- Front skin of a round robot base, 200 a year. It gets kicked: reckon on 100 N.
- Datum: the body's axis and the floor. Outer radius 225 mm; top edge at 240. It runs to seams 57.5° either side of straight ahead.
- Below it a bumper's wavy top edge rises from 57 mm at the front to 73 at the seams. The bumper slides back 6 mm and must pass under the skin.
- Three oval range sensors, 46.2 × 22.9, centred 177 high, at 0° and ±40°.
- A sloping camera surround breaks the top edge: 201 high in the middle, 240 high at 92 mm to each side.
- Oval covers, 22.4 × 126.4, sit on the seams, centred 151 high.
- Mounting lugs with faces at radius 222 stand 14 to 40 mm from each seam, 158 to 180 high.
- Wiped with wet cloths.

This skin curves one way only, so it can start flat. I laser-cut it from 3 mm ABS and bend it hot over a form to 225 mm. There is no mould to pay for, and every opening is cut in the flat.

The lower edge follows the bumper's wave 2 mm above it. The bumper stands ahead of the skin and slides back beneath it, so without that gap the two would rub.

The sensor openings are 47 × 23 mm, close enough to look tidy and to place each sensor. The top notch is the curve where the camera's sloping face meets the cylinder. Half an oval is taken out at each seam, so with the cover off a screwdriver reaches the mounts behind.

The inside sits at radius 222, right on the lugs, and is bonded to them. Whether the sheet takes 100 N between its mounts is to be tested.

The part in build123d (millimetres):

```python
"""Front panel."""

import math
from build123d import *

SIDES = (-1, 1)
AHEAD = 90


def polar(r, angle):
    return r * math.cos(math.radians(angle)), r * math.sin(math.radians(angle))


WALL = 3
GAP = 0.8
BASE_R = 225
BASE_TOP = 240
BAND_LOW = 57
BAND_HIGH = 88
BUMPER_GAP = 2
SEAM_ANGLE = 32.5
COVER_W = 24
COVER_H = 128
COVER_Z = 151
RECESS_Z = 201
RECESS_SLOPE = 2
SONAR_W, SONAR_H, SONAR_Z, SONAR_ANGLES = 47, 23, 177, (0, 40, -40)


def facing(angle, r, z, across=0):
    """The plane that looks outward at a bearing: x runs round the body, y up."""
    x = Vector(*polar(1, angle + 90))
    return Plane(Vector(*polar(r, angle), z) + x * across, x, (*polar(1, angle), 0))


def oval(plane, w, h, depth):
    with BuildPart() as part:
        with BuildSketch(plane):
            SlotOverall(max(w, h), min(w, h), rotation=90 * (h > w))
        extrude(amount=depth)
    return part.part


def pane(plane, w, h, corner, depth, taper=0):
    with BuildPart() as part:
        with BuildSketch(plane):
            RectangleRounded(w, h, corner)
        extrude(amount=depth, taper=taper)
    return part.part


def curved(r, thickness, keep, *cuts):
    """Sheet bent to radius r about z, on the +x side: what lies in keep, less the cuts, with edges square to the sheet."""
    arc = Edge.make_three_point_arc(polar(r, -75), (r, 0), polar(r, 75)).moved(Pos(0, 0, -400))
    face = (Face.extrude(arc, (0, 0, 1800)) & keep).faces()[0]
    if cuts:
        face = (face - list(cuts)).faces().sort_by(SortBy.AREA)[-1]
    return Solid.thicken(face, -math.copysign(thickness, face.normal_at().X))


def band(y):
    """Height of the bumper's top edge."""
    return BAND_LOW + (BAND_HIGH - BAND_LOW) * (1 - (y / BASE_R) ** 2) ** 2


def above_band(lift):
    with BuildPart() as part:
        with BuildSketch(Plane.YZ):
            with BuildLine():
                edge = Spline(*[(y, band(y) + lift) for y in range(-240, 241, 20)])
                Polyline(edge @ 1, (240, BASE_TOP), (-240, BASE_TOP), edge @ 0)
            make_face()
        extrude(amount=BASE_R + 20, both=True)
    return part.part


def base_panel(bearing, half, *cuts):
    """The panel that is fitted at a bearing, drawn about +x."""
    seams = [pane(facing(s * half, BASE_R - 10, COVER_Z), GAP / 2, 300, 0.1, 20) for s in SIDES]
    windows = [oval(facing(s * half, BASE_R - 10, COVER_Z), COVER_W, COVER_H, 20) for s in SIDES]
    return curved(BASE_R, WALL, above_band(BUMPER_GAP).rotate(Axis.Z, -bearing), *seams, *windows, *cuts)


def recess():
    """What the slanted camera face takes off the base, seen from ahead."""
    with BuildPart() as part:
        with BuildSketch(facing(0, BASE_R - 60, RECESS_Z + RECESS_SLOPE * BASE_R)):
            Ellipse(BASE_R, RECESS_SLOPE * BASE_R)
        extrude(amount=70)
    return part.part


result = base_panel(AHEAD, 90 - SEAM_ANGLE, recess(), *[oval(facing(a, BASE_R - 10, SONAR_Z), SONAR_W, SONAR_H, 20) for a in SONAR_ANGLES])
```
